A screen's frame is made of welded aluminium box tubes, 50 × 50 mm with 5 mm walls. Four tube ends must be joined to flat aluminium sheet in a way that comes apart again: two to a wall 4.8 mm thick, two to a ring 9.5 mm thick.

We want one part for all four ends. Take the tube's axis as the datum. On that axis the sheet has a 9 mm hole, and a fitter can reach it only from the far side, with one tool. Nothing can be held inside the tube.

Screen and frame weigh about 110 kg together and see up to 1.8 g, so allow 1 kN on each end, in any direction. Forty a year.

The tube's inside can't be reached, so the thread has to be in the part itself. I close the tube's end with a square plate and tap it M8 in the middle; the screw comes through the sheet's 9 mm hole.

The plate is laser cut from 12.7 mm 5052-H32, which welds to the tube. That thickness gives the M8 thread 1.6 diameters of length, a sound grip in aluminium for a 1 kN load. The screw's tip may run on into the hollow tube.

At 64 mm square, the plate stands 7 mm out all round the tube, as a ledge for the weld. It is the same about both axes, so it can't be fitted the wrong way.

The part in CadQuery (millimetres):

```python
"""Tie plate."""

import cadquery as cq

RIB_T = 12.7

RAIL_POST = (50, 50, 5)

SIDE = RAIL_POST[0] + 14

result = (
    cq.Workplane("XY")
    .rect(SIDE, SIDE)
    .extrude(RIB_T)
    .edges("|Z")
    .fillet(6)
    .faces(">Z")
    .workplane()
    .hole(8)
)
```
